Design the core for a robot's end stops. A bought polyurethane sleeve, for a 20 mm core, 36 mm outside and 26 mm high, sits on a milled face of a casting, and a lug, pin or housing strikes it from the side. Your part stands inside the sleeve and carries the blow into the casting.

The same part serves four joints, in iron and aluminium castings. The thinnest has 33 mm of metal behind the face. The worst joint pushes with 1,500 N m at a radius of 114 mm, centred 15 mm above the face. Nothing may stand above the sleeve, as moving parts pass close over it. The sleeve must be renewable without removing the core. 4,000 a year, all in workshop air with spatter.

The side load is 1,500 / 0.114 = 13.2 kN. On a 20 mm pin, 15 mm above its root, it gives 13,200 × 15 / 785 = about 250 MPa. Tempered 42CrMo4 takes that with room for a harder blow.

The post ends flush with the sleeve at 26 mm and goes 30 mm into the casting, which leaves 3 mm of floor in the thinnest one. At that depth the highest pressure in the hole is about 13,200 / (20 × 30) × 7 = 154 MPa, acceptable in the iron castings where the large loads occur.

It is a press fit, so there is no thread to loosen under side blows. With no head or collar, the stretched-on sleeve pulls off over the top.

One diameter over the full 56 mm makes it a plain turned pin, ground for the fit, with one milled flat. Both ends have the same 1 mm chamfer, so it can go in either way round, and the chamfer also leads the sleeve on.

The flat is 0.5 mm deep and runs the full 56 mm, to let the air out of the blind hole as the post is pressed in. A fully round post would shut that air in. In the thinnest casting it would end up in the ring round the chamfer, at 1/300 of its volume. If none leaked, it would reach about 300 bar and push on the 3 mm floor with 9 kN, which can crack it. The flat is set to face the joint's axis, out of line with the blows.

The model, in CadQuery:

```python
"""Damper post."""

import cadquery as cq

DAMPER_H = 26
POST_D = 20
POST_DEPTH = 30
EDGE = 1
VENT_DEPTH = 0.5

post = (
    cq.Workplane("XY", origin=(0, 0, -POST_DEPTH))
    .circle(POST_D / 2)
    .extrude(POST_DEPTH + DAMPER_H)
    .faces("|Z")
    .edges()
    .chamfer(EDGE)
)

# lets the air out of the blind hole; it faces the joint's axis
vent_flat = cq.Workplane("XY", origin=(POST_D / 2 - VENT_DEPTH, 0, -POST_DEPTH)).box(
    POST_D, POST_D, POST_DEPTH + DAMPER_H, centered=(False, True, False)
)

result = post.cut(vent_flat)
```
